This tube is the dry hull of an underwater vehicle, 20 a year, and must bear 0.3 MPa from outside in pool water. End flanges with 175 mm lips stand 366 mm apart; from each lip a plug enters 31 mm, 169.4 across for its first 9 mm and 167.8 beyond, with 3.5 mm O-rings in 162.4 grooves at 17 and 24.5, four countersunk M3 screws at 5.5 (30, 150, 195 and 345 degrees, with 90 at the top) and, at the bottom, a 3 mm pin at 5.5 standing 2.5 proud of the plug. Rubber-lined clamps grip the outside at 175, a nylon screw head 10 mm across enters 1.4 mm into its underside at mid-length, and a 162 mm disc slides through it.

Seven inch 6061-T6 tube with a 6.35 wall has a 165.1 bore, which passes the 162 disc as it comes. I skim the outside to 175 and bore only the ends, then anodise.

The O-rings seal on a 168 seat: 2.8 mm of room for a 3.5 cord is 20% squeeze. Ahead of it the mouth is 169.6 for 10.5 mm, with a 20 degree lead-in. The lock screws' holes break into this wider mouth, so the O-rings pass them without being cut. The pin's notch is 3.3 wide and also ends within the mouth.

The screw head gets a pocket 10.6 across and 2.3 deep, so it stays 0.9 off the floor. The wall there is 2.65, and hoop stress is 0.3 × 87.5/2.65 = 10 MPa. Against buckling, the 4.95 wall stands about 3.8 MPa as a long tube, more than ten times the load.

CAD program (build123d, mm):

```python
"""Hull tube. Along z from its aft end."""

from build123d import *

CLEAR = {2: 2.4, 2.2: 2.5, 2.5: 2.9, 3: 3.4, 4: 4.5, 5: 5.5, 6: 6.6}  # clearance holes
HULL_D, HULL_BORE, HULL_AFT, HULL_FORE = 175, 165.1, -200, 166
MOUTH_D, MOUTH_L, SEAT_D, SEAT_L, LEAD_IN, RUN_OUT = 169.6, 10.5, 168, 33, 2.2, 4  # the seat lies 1.45 deep in the raw bore; the O-rings pass the lock holes in the wider mouth
LOCK_ANGLES = (30, 150, 195, 345)
LOCK_IN = 5.5
LOCK_HEAD = 6.72
LOCK_SINK = 0.1
KEEL_ANGLE = 270
PIN_D = 3
PIN_PLAY = 0.3
NOTCH_L = 6
KEY_HEAD_D = 10
KEY_POCKET_D, KEY_POCKET_DEPTH = KEY_HEAD_D + 0.6, 2.3  # its head enters the tube's wall by 1.4, and stays 0.9 off the pocket's floor
EDGE = 0.5
BAND_MID = -17


def section(points):
    """A half section through (radius, z) points, to be revolved about z."""
    with BuildSketch(Plane.XZ) as half:
        Polygon(*points, align=None)
    return half.sketch


def bore(place, d, depth, point=False):
    """A blind hole down from a place, flat or with a drill's point, as a solid to subtract."""
    tip = depth + 0.3 * d * point
    return place * Solid.revolve(section([(0, 1), (0, -tip), (d / 2, -depth), (d / 2, 1)]).face(), 360, Axis.Z)


def radial(angle, r, z):
    return Rot(0, 0, angle) * Pos(r, 0, z) * Rot(0, 90, 0)


length = HULL_FORE - HULL_AFT
end = [(HULL_D / 2, EDGE), (HULL_D / 2 - EDGE, 0), (MOUTH_D / 2 + EDGE, 0), (MOUTH_D / 2, EDGE), (MOUTH_D / 2, MOUTH_L),
       (SEAT_D / 2, MOUTH_L + LEAD_IN), (SEAT_D / 2, SEAT_L), (HULL_BORE / 2, SEAT_L + RUN_OUT)]
with BuildPart() as tube:
    revolve(section(end + [(r, length - z) for r, z in reversed(end)]), Axis.Z)
    with Locations(*[radial(angle, HULL_D / 2, z) for angle in LOCK_ANGLES for z in (LOCK_IN, length - LOCK_IN)]):
        CounterSinkHole(CLEAR[3] / 2, LOCK_HEAD / 2 + LOCK_SINK, 6, 90)
    with BuildSketch(*[radial(KEEL_ANGLE, HULL_D / 2, z) for z in (0, length)]):  # the flange pins' notches
        SlotCenterToCenter(2 * NOTCH_L, PIN_D + PIN_PLAY)
    extrude(amount=(SEAT_D - HULL_D) / 2, mode=Mode.SUBTRACT)
    add(bore(radial(KEEL_ANGLE, HULL_D / 2, BAND_MID - HULL_AFT), KEY_POCKET_D, KEY_POCKET_DEPTH), mode=Mode.SUBTRACT)

result = tube.part
```
